The sheet cover of our dispenser's tower needs something to be screwed to at its two front edges, left and right, which makes 600 pieces a year. At each side the cover's inner face lies flush with the edge of the tower's 5 mm front plate; measured from that edge and the plate's rear face, the plate has a 2.4 mm hole 2.3 mm in, and the 1 mm cover has a 2.9 mm hole 4 mm behind the plate and 5 mm higher up. A motor's flank stands 5 mm in from the cover, starting 1 mm behind the plate, and the load is only the cover's own weight and a wiping hand.

The cover's hole lies 4 mm behind the plate, so a small block there gives its screw a thread. One screw comes through the plate into its front, and the cover's screw enters from the side.

The motor leaves 5 mm, so the block is 4.6 mm thick and stays 0.4 mm clear. M2 fits the front: its thread keeps 1.3 mm of wall on both sides. The cover's M2.5 thread goes right through the thickness, about ten turns. With the M2 thread in the middle and the M2.5 thread open at both sides, one block serves left and right, and the shop makes 600 of one kind.

The block is 8 mm deep and 14 mm high. The two threads are 5 mm apart in height, so they do not run into each other.

It is milled from 6061 and tumbled. It sits inside the tower, where it needs no coating.

The part in OpenSCAD (millimetres):

```openscad
// Cover block. The origin is the middle of its underside, and its -Y face lies on the plate's rear face.
// BLOCK_Z and the two SCREW_Z are heights above the table that the dispenser stands on, with its lifting tower at the top.

$fn = 96;

BLOCK_T = 4.6;
BLOCK_L = 8;
BLOCK_Z = [147, 161];
SIDE_SCREW_Z = 156.5;
BLOCK_SCREW_Z = 151.5;
PITCH = 0.4;  // M2
eps = 0.01;

// A blind thread over its pilot hole.
module tapped(d, depth) {
    translate([0, 0, -depth])
        cylinder(h = depth + eps, d = d);
    translate([0, 0, -depth - 2 * PITCH])
        cylinder(h = depth + 2 * PITCH + eps, d = d - PITCH);
}

difference() {
    translate([-BLOCK_T / 2, -BLOCK_L / 2, 0])
        cube([BLOCK_T, BLOCK_L, BLOCK_Z[1] - BLOCK_Z[0]]);

    translate([0, -BLOCK_L / 2, BLOCK_SCREW_Z - BLOCK_Z[0]])
        rotate([90, 0, 0])
            tapped(2, 4.5);

    translate([0, 0, SIDE_SCREW_Z - BLOCK_Z[0]])
        rotate([0, 90, 0])
            cylinder(h = BLOCK_T + 2 * eps, d = 2.5, center = true);
}
```
